- Hangs under one edge of a lift's platform and rests on a roller that travels as the scissor opens.
- Datum: the platform's middle and underside; x along the rail, y outward.
- Roller: 19 across and 11 wide, y 155.3 to 166.3, its centre 30 below. It travels from x 57 to 135 and pushes up with up to 1 kN.
- The scissor arm swings just inside, its outer face at y 159.1; near the roller it is set in to 154.4.
- A 16 mm pivot pin, held elsewhere, crosses at x -63, 30 below. Its shank must not touch; its 25 mm head sits outside, from y 166.35 on.
- Platform: M5 threads at y 146, x ±55 and ±165.
- A cross tie ends here at x -185, 32 below, with an M6 screw.
- A fixed wall comes up to 82 below when the lift is down.
- The scissor's centre pin has a 25 mm head at y 160.3 to 163.3. When the lift is down, it stands at x 36 and comes up to 53.4 below.
- 200 a year.

An angle suits this: one leg screws flat under the platform, the other hangs down as the track. I saw it from S355 angle, then thin leg and flange and slot and drill the leg, all from inside in one set-up, and drill and countersink the flange from below in a second.

The roller and the swinging arm compete for width. Most of the leg is 6.35 thick, which leaves 0.9 beside the arm. Above the slot, where the arm is set in, it keeps 11.1, so the roller bears with its full 11. There 1 kN gives about 590 MPa of contact pressure, which is where S355 starts to yield below its surface. On 6.35 it would be 780. No margin is left, so the track's wear needs a test.

The slot is 19.1 high and 160 long and clears the travel at both ends. The pivot pin passes a 17 mm hole freely. Four countersunk M5 screws hold the flange. The leg is 50.8 deep, which keeps 11 mm of steel under the slot. It stays 31 above the wall, but only 2.6 above the centre pin's head, so it can't be made deeper.

The model, in OpenSCAD:

```openscad
// Right rail: the left one, mirrored. Its heel lies at y 0 here, which is y 166.35 from the platform's middle.

$fn = 96;

CLEAR_5 = 5.5;
CLEAR_6 = 6.6;
SINK = 2.24;  // ISO 10642 head, in diameters
PIVOT_X = -63;
SLOT_X = 88;
SLOT_L = 160;
ROLLER_D = 19;
SLOT_PLAY = 0.1;
HANG = 30;
RAIL_L = 386;
RAIL_H = 50.8;
RAIL_W = 31.75;
RAIL_T = 6.35;
RAIL_IN = 160;
RAIL_OUT = RAIL_IN + RAIL_T;
TRACK_W = 11.112;
TRACK_DROP = 22;
TRACK_R = 8;
RAIL_SCREW_XS = [-165, -55, 55, 165];
RAIL_SCREW_Y = 146;
TIE_X = -185;
TIE_DROP = 32;
RAIL_HOLE = 17;
eps = 0.01;

// A hole along y, through the leg and the track.
module cross_hole(x, z, d) {
    translate([x, -eps, z])
        rotate([-90, 0, 0])
            cylinder(d = d, h = TRACK_W + 2 * eps);
}

// A screw hole up through the flange, sunk from below.
module sunk(x, y, clear, size) {
    r = clear / 2;
    head_r = SINK * size / 2;
    translate([x, y, -RAIL_T - eps]) {
        cylinder(r = r, h = RAIL_T + 2 * eps);
        cylinder(r1 = head_r + eps, r2 = r, h = head_r - r + eps);
    }
}

module track() {
    d = ROLLER_D + SLOT_PLAY;
    hull()
        for (side = [-1, 1])
            cross_hole(SLOT_X + side * (SLOT_L - d) / 2, -HANG, d);
}

module band() {
    translate([0, TRACK_W, 0])
        rotate([90, 0, 0])
            linear_extrude(TRACK_W)
                polygon(concat(
                    [[-RAIL_L / 2, 0], [-RAIL_L / 2, -RAIL_T]],
                    [for (i = [0 : 24])
                        let (a = 90 - i * 90 / 24)
                        [-TRACK_R + TRACK_R * cos(a), -RAIL_T - TRACK_R + TRACK_R * sin(a)]],
                    [[0, -TRACK_DROP], [RAIL_L / 2, -TRACK_DROP], [RAIL_L / 2, 0]]
                ));
}

// An angle whose heel lies on the x axis: the leg hangs down, the flange points inward. The pivot pin's shank passes it freely.
// Over the slot the leg keeps the stock's thickness, so that the roller bears with its whole width.
module left_rail() {
    difference() {
        union() {
            translate([-RAIL_L / 2, 0, -RAIL_H]) cube([RAIL_L, RAIL_T, RAIL_H]);
            translate([-RAIL_L / 2, 0, -RAIL_T]) cube([RAIL_L, RAIL_W, RAIL_T]);
            band();
        }
        track();
        cross_hole(PIVOT_X, -HANG, RAIL_HOLE);
        cross_hole(TIE_X, -TIE_DROP, CLEAR_6);
        for (x = RAIL_SCREW_XS)
            sunk(x, RAIL_OUT - RAIL_SCREW_Y, CLEAR_5, 5);
    }
}

mirror([0, 1, 0]) left_rail();
```
